The laminated core of an 11 kV transformer would charge up if left floating, so it is earthed at exactly one place: from the upper yoke to the steel clamp beside it.

- Clamp: its top is flat, with an M6 thread 40 mm in from the face that looks at the yoke.
- Yoke: its flat side lies 10 mm from that face. The outermost sheet can be reached between 30 and 90 mm below the clamp's top.
- Yoke and clamp are painted. The sheets are insulated from each other by a coat on their faces. The joint must touch only the outermost one and must not bridge the others.
- It carries only the small charging current of the core.
- Yoke and clamp may shift slightly against each other with heat and hum.
- Air up to +50 °C, warmed further by the coils.
- 120 a year.

A drilled hole in the yoke could bridge its sheets with burrs. So the strap is soldered flat on the outermost sheet, and only its other end is screwed. Solder doesn't take on paint or on the sheet's coat, and paint insulates the screwed end, so both are first bared where the strap is joined to them. The clamp can be ground. The sheet is only about 0.3 thick, and grinding could cut through to the next one, so it is rubbed bare by hand with fine emery cloth, before the clamp is set beside it and leaves only the 10 mm gap.

It is an angle of 1 mm copper, 30 wide, laser cut and bent once. Copper solders well, and the tin coat helps the joint and keeps the screwed end bright. The current is tiny, so the section of 30 mm² is not a matter of heating. At 1 mm it also gives when yoke and clamp shift, and it takes up little of the 10 mm gap.

The upright leg reaches 85 below the clamp's top. The sheet begins 30 below, so the two overlap by 55 × 30 mm. The bare patch and the solder stop 10 short of the sheet's upper edge, since solder that ran over it would bridge the sheets behind. That leaves 45 × 30 mm for solder. The level leg runs across the gap and over the clamp's edge to a 6.6 hole for the M6 screw, and ends 15 past its centre.

The part in OpenSCAD (millimetres):

```openscad
// Core strap. Earths the core at one place, from the upper yoke to its clamp.
// Drawn from the centre of the M6 thread, on the clamp's top (z = 0); the yoke lies toward -x

$fn = 96;

CLEAR_6 = 6.6;
TIE_T = 10;
CLAMP_H = 170;
CORE_EARTH_X = 40;  // on an upper clamp
CORE_STRAP_W = 30;
CORE_STRAP_T = 1;
eps = 0.01;

function arc(centre, r, start, end) =
    let (n = $fn / 4)
    [for (i = [0:n]) let (a = start + (end - start) * i / n) centre + r * [cos(a), sin(a)]];

// The section of a sheet folded once, along its middle line: up from "bottom" to the corner, then right to "end"
module folded(corner, bottom, end, thick, radius) {
    centre = corner + (radius + thick / 2) * [1, -1];
    polygon(concat(
        [[corner.x - thick / 2, bottom]],
        arc(centre, radius + thick, 180, 90),
        [[end, corner.y + thick / 2], [end, corner.y - thick / 2]],
        arc(centre, radius, 90, 180),
        [[corner.x + thick / 2, bottom]]
    ));
}

x = CORE_STRAP_T / 2 - TIE_T - CORE_EARTH_X;
z = CORE_STRAP_T / 2;

difference() {
    rotate([90, 0, 0])
        linear_extrude(CORE_STRAP_W, center = true)
            folded([x, z], -CLAMP_H / 2, CORE_STRAP_W / 2, CORE_STRAP_T, CORE_STRAP_T);
    translate([0, 0, -eps])
        cylinder(d = CLEAR_6, h = CORE_STRAP_T + 2 * eps);
}
```
